Design the bed for a 400 mm table axis; 40 a year. Datum: mid-travel, on the rail seats.

- Two rails, 12 wide and 529 long, 27 mm either side; M3 every 50 mm from centre. The left one, seen from the front, needs a straight edge on its outer side.
- Belt centred on the seat plane. Pulley axis 249 behind, idler 249 ahead. The belt clamp sweeps 18.4 off centre.
- Motor underneath: 38.1 pilot, four M4 on a 47.14 square.
- Idler carrier: 38.8 wide, its base 14 below datum, its front edge 273 ahead with 1 mm corners; two M4 screws 261 ahead, 14 off centre. Its M4 jack screw pulls from the front, 7 below datum. Its M5 axle ends 15.5 below and slides ±3.
- Home switch 186 ahead, 1.5 right of centre: M3 at ±9, with its 3 mm lead going down midway between them.
- End blocks: M4 at ±270, ±36.
- Supports at ±209, 19 below datum: M5 threads at ±39, central 6 mm dowel 6 proud.

Load 13 kg. Room: 290 ahead, 281 behind, 108 wide.

One milled 6061 plate can hold every feature that must line up, so I cut rail seats, shoulder, channel and rail threads in one set-up. The bed is 562 x 92 mm.

The belt runs in a channel 39 mm wide and 14 mm deep. That guides the idler carrier with 0.1 mm a side and clears the belt clamp by 1.1 mm. It leaves a 5 mm floor for the motor pilot, switch and carrier screws. At the front the channel stops at a 5 mm wall, on which the jack screw's head bears; the rear end is open. The channel's front corners have a 2 mm radius, which leaves the carrier its full 3 mm forward slide; a 3.5 mm radius would stop it after 2.2 mm.

A shoulder 1.5 mm high locates one rail. It ends 200 mm from centre because the counterbores for the support screws begin at 204 mm.

Between supports 418 mm apart, 128 N at the middle bends the channelled section by FL³/48EI = 0.07 mm, before the steel rails help. The mating faces are masked when the bed is anodised.

CAD program (build123d, mm):

```python
"""Y bed; x runs to the rear and y to the left. Carries the rails and drive; the jack screw bears on the front wall of its channel."""

import math
from build123d import *

UP = (0, 0, 1)
DOWN = (0, 0, -1)
RIGHT = (1, 0, 0)
ADD, CUT = Mode.ADD, Mode.SUBTRACT
G18, G14, G12 = 9.73, 13.16, 20.96  # ISO 228 pipe threads G1/8, G1/4 and G1/2
UNF78 = 22.23  # 7/8-14 UNF, the thread of the retaining nut for bell-inlet mixers
PITCH = {3: 0.5, 4: 0.7, 5: 0.8, 6: 1, 8: 1.25, 10: 1.5, 12: 1, 16: 1, 22: 1.5, G18: 0.907, G14: 1.337, G12: 1.814, UNF78: 1.814}
TAP_DRILL = {3: 2.5, 4: 3.3, 5: 4.2, 6: 5, 8: 6.8, 12: 11, G18: 8.8, UNF78: 20.5}
CLEAR = {3: 3.4, 4: 4.5, 5: 5.5, 6: 6.6, 8: 9}
COUNTERBORE = {3: (6.5, 3.3), 4: (8, 4.3), 5: (10, 5.3), 6: (11, 6.5), 8: (15, 9)}
DRILL_POINT = 118
LEAD_IN = 0.5
DOWEL = (6, 16, 6)
DOWEL_FIT = 0.02  # a hole is reamed so much under to grip a dowel, and so much over to slip on it
SHOULDER = 1.5


def grid(xs, ys, z):
    return [(x, y, z) for x in xs for y in ys]


def both(size):
    return (-size, size)


def square(pitch, z=0):
    return grid(both(pitch / 2), both(pitch / 2), z)


BASE_HALF = 280
BASE_BACK = 598
CROSS_Y = 209
RAIL_W = 12
RAIL_PITCH = 25
RAIL_V = 27
RAIL_SCREWS = grid(range(-250, 251, 2 * RAIL_PITCH), both(RAIL_V), 0)
BED_T, CHANNEL_HALF, CHANNEL_DEEP = 19, 19.5, 14
PULLEY_S = 249
IDLER_SLOT = 11.5
CARRIER_SCREWS, JACK_W = grid([-12], both(14), 0), -7
NEMA23_HOLES = 47.14
NEMA23_PILOT = 38.1
MOTOR_SCREWS = [(PULLEY_S + x, y, -BED_T) for x, y, _ in square(NEMA23_HOLES)]
LEDGE_W = 4
SWITCH_S = -186
SWITCH_V = -1.5
SWITCH_SCREW = 9
BED_HALF, BED_SCREW_V, BED_FRONT, BED_WALL, BED_SHOULDER = 46, 39, 282, 5, 200
Y_END_S = 270
Y_END_SCREW_V = 36


def at(point, way=UP, across=None):
    """The place at a point whose z axis looks along a way."""
    return (Plane(point, across, way) if across else Plane(origin=point, z_dir=way)).location


def outline(corners):
    """A flat face through corners (x, y), or (x, y, radius) where one is rounded."""
    face = Face(Wire.make_polygon([corner[:2] for corner in corners]))
    for x, y, radius in (corner for corner in corners if len(corner) > 2 and corner[2]):
        face = face.fillet_2d(radius, [face.vertices().sort_by_distance((x, y, 0))[0]])
    return face


def box(x0, x1, y0, y1, radius=0):
    return [(x0, y0, radius), (x1, y0, radius), (x1, y1, radius), (x0, y1, radius)]


def centred(wide, deep, radius=0, x=0, y=0):
    return box(x - wide / 2, x + wide / 2, y - deep / 2, y + deep / 2, radius)


def prism(corners, start, end, plane=Plane.XY, mode=ADD):
    """Extrudes an outline on a plane, from one height over it to another."""
    extrude(plane.offset(start) * outline(corners), end - start, dir=plane.z_dir, mode=mode)


def turned(profile, place=Location(), mode=ADD):
    """Revolves a profile of (radius, height) about the z axis of a place."""
    revolve(place * (Plane.XZ * outline(profile)), Axis.Z.located(place), mode=mode)


def rod(d, points, way, long, mode=ADD):
    with Locations(*[at(point, way) for point in points]):
        Cylinder(d / 2, long, align=(Align.CENTER, Align.CENTER, Align.MIN), mode=mode)


def hole(d, points, way, deep):
    rod(d, points, way, deep, CUT)


def drilled(d, points, way, deep):
    """Blind holes that end in the drill's point."""
    tip = d / 2 / math.tan(math.radians(DRILL_POINT / 2))
    for point in points:
        turned([(0, 0), (d / 2, 0), (d / 2, deep), (0, deep + tip)], at(point, way), CUT)


def tapped(size, points, way, deep):
    """Blind threads, drilled three pitches deeper."""
    drilled(TAP_DRILL[size], points, way, deep + 3 * PITCH[size])
    hole(size, points, way, deep)


def counterbored(size, points, way, through, sink=None):
    hole(CLEAR[size], points, way, through)
    hole(COUNTERBORE[size][0], points, way, sink or COUNTERBORE[size][1])


def seat(d, points, way, deep):
    """Bores with a lead-in."""
    for point in points:
        turned([(0, 0), (d / 2 + LEAD_IN, 0), (d / 2, LEAD_IN), (d / 2, deep), (0, deep)], at(point, way), CUT)


def moved(points, x=0, y=0, z=0):
    return [(a + x, b + y, c + z) for a, b, c in points]


def belt_axis_holes():
    """The holes for rails, motor, idler carrier and home switch."""
    floor = -CHANNEL_DEEP
    tapped(3, RAIL_SCREWS, DOWN, 6)
    tapped(4, MOTOR_SCREWS, UP, 9)
    seat(NEMA23_PILOT + 0.1, [(PULLEY_S, 0, -BED_T)], UP, BED_T + floor)
    prism(centred(IDLER_SLOT, CLEAR[5], 2.7, -PULLEY_S), -BED_T, floor, mode=CUT)
    hole(4, moved(CARRIER_SCREWS, -PULLEY_S, z=-BED_T), UP, BED_T + floor)
    hole(3, grid([SWITCH_S + s for s in both(SWITCH_SCREW)], [SWITCH_V], -BED_T), UP, BED_T + floor)
    hole(5.5, [(SWITCH_S, SWITCH_V, -BED_T)], UP, BED_T + floor)


edge = RAIL_V + RAIL_W / 2
with BuildPart() as bed:
    prism(box(-BED_FRONT, BASE_HALF, -BED_HALF, BED_HALF), -BED_T, 0)
    prism(box(-BED_SHOULDER, BED_SHOULDER, edge, edge + LEDGE_W), 0, SHOULDER)
    prism(box(BED_WALL - BED_FRONT, BASE_BACK, -CHANNEL_HALF, CHANNEL_HALF, 2), -CHANNEL_DEEP, 0, mode=CUT)  # its front corners clear the idler carrier
    belt_axis_holes()
    hole(CLEAR[4], [(-BED_FRONT, 0, JACK_W)], RIGHT, BED_WALL)
    counterbored(5, grid(both(CROSS_Y), both(BED_SCREW_V), 0), DOWN, BED_T)
    seat(DOWEL[0] + DOWEL_FIT, grid(both(CROSS_Y), [0], -BED_T), UP, BED_T - CHANNEL_DEEP)
    tapped(4, grid(both(Y_END_S), both(Y_END_SCREW_V), 0), DOWN, 9)

result = bed.part
```
